- Top of a mobile robot, on which people set parts boxes: up to 100 kg, anywhere that a box fits.
- It covers a body of 720 × 1,100 mm with 35 mm corners. Datum: centreline x = 0, front face y = 0.
- It rests on side rails with their corner posts, x = ±317.5 to ±357.5, y = 123 to 977, and on cross rails 40 mm wide at y = 635 and 957. M6 threads in the side rails: x = ±337.5, y = 220, 440, 660, 880.
- A robot arm stands at (0, 250) on its own steel pad, 212 mm across, whose top lies 8 mm above the rails. Boxes should slide past without a step, and the arm must not load the deck.
- A screen recess takes 276 × 48 mm out of the front edge.
- At most 20 kg.
- Indoors, 60 a year.

The arm's pad sets the top surface 8 mm above the rails, so a plain 8 mm plate lies flush with it. In steel that plate would weigh 47 kg; in 6061-T6 it weighs 16.

Where boxes stand, the weakest place is behind the arm, where a strip 257 mm wide spans 635 mm between the side rails. A 100 kg box treated as a point load gives 981 × 635 / 4 = 156 N m, and 57 MPa in that strip. It sags by up to 6.9 mm, which a box tolerates. At each end the plate overhangs the rails by 123 mm: 100 kg on the very edge gives 981 × 123 = 121 N m, and 51 MPa in the 222 mm beside the recess.

In front of the arm only 94 mm of plate is left between the recess and the hole. That is too little for a box, but 100 kg set there all the same would give 155 MPa and a sag of about 19 mm. 6061-T6 yields at 240 MPa, so the strip would spring back. But the screen's sheet panel ends right under the strip's front edge, and would be pressed on long before the strip had sagged so far: nothing heavy may be set there.

The hole round the pad is 216 mm. The 2 mm gap keeps the arm's loads out of the deck and takes up the frame's welding error.

The plate is laser cut with its recess, countersunk and powder coated. Eight M6 countersunk screws hold it to the side rails, their heads 0.3 mm below the surface so that boxes do not catch.

The model, in build123d:

```python
"""Deck."""

import functools
import math
from build123d import *

CLEAR = {2.5: 2.9, 3: 3.4, 4: 4.5, 5: 5.5, 6: 6.6, 8: 9, 10: 11}  # ISO 273 medium
SUNK_HEAD = 2.24  # ISO 10642, times the thread
NUT_HEAD = {5: 1, 6: 0}  # M5 has a flat head, which stands the covers off the frame; M6 is countersunk
SINK = 0.3  # countersunk heads lie so far under the surface


def chamfered(points):
    """An outline in which each point (r, z, c) is broken by a chamfer c."""
    out = []
    for before, point, after in zip(points[-1:] + points[:-1], points, points[1:] + points[:1]):
        for other in (before, after) if len(point) == 3 else ():
            share = point[2] / math.dist(point[:2], other[:2])
            out.append((point[0] + (other[0] - point[0]) * share, point[1] + (other[1] - point[1]) * share))
        out += [point] * (len(point) == 2)
    return out


def half_section(points):
    """The half section (r, z) of a round piece, for revolve."""
    with BuildSketch(Plane.XZ) as section:
        Polygon(*chamfered(points), align=None)
    return section.sketch


ARM_Y = 250  # first axis, behind the front face
FOOT_D = 212


@functools.cache
def sunk_hole(d, depth):
    """The room of a countersunk screw whose head's top is z = 0."""
    rim = SUNK_HEAD * d / 2
    with BuildPart() as hole:
        revolve(half_section([(0, -depth), (CLEAR[d] / 2, -depth), (CLEAR[d] / 2, CLEAR[d] / 2 - rim), (rim + 1, 1), (0, 1)]), Axis.Z)
    return hole.part


WIDTH, LENGTH, CORNER_R = 720, 1100, 35
DECK_T = 8
SKIN = 1.5
RECESS_W = 276
RECESS_DEPTH = 48
RAIL = 40
FRAME_X = WIDTH / 2 - SKIN - NUT_HEAD[5]
RAIL_X = FRAME_X - RAIL / 2
DECK_GAP = 2
DECK_SCREW_Y = (-330, -110, 110, 330)  # from mid-length
AXLE_Y = LENGTH / 2
DECK_SCREWS = [(side * RAIL_X, AXLE_Y + y) for side in (-1, 1) for y in DECK_SCREW_Y]


def holes_at(points, d):
    with BuildSketch() as holes:
        with Locations(*points):
            Circle(d / 2)
    return holes.sketch


def deck_outline():
    with BuildSketch() as outline:
        with Locations((0, LENGTH / 2)):
            RectangleRounded(WIDTH, LENGTH, CORNER_R)
        RectangleRounded(RECESS_W, 2 * RECESS_DEPTH, 4, mode=Mode.SUBTRACT)
        add(holes_at([(0, ARM_Y)], FOOT_D + 2 * DECK_GAP), mode=Mode.SUBTRACT)
    return outline.sketch


with BuildPart() as deck:
    extrude(deck_outline(), DECK_T)
    add([Pos(x, y, DECK_T - SINK) * sunk_hole(6, DECK_T) for x, y in DECK_SCREWS], mode=Mode.SUBTRACT)

result = deck.part
```
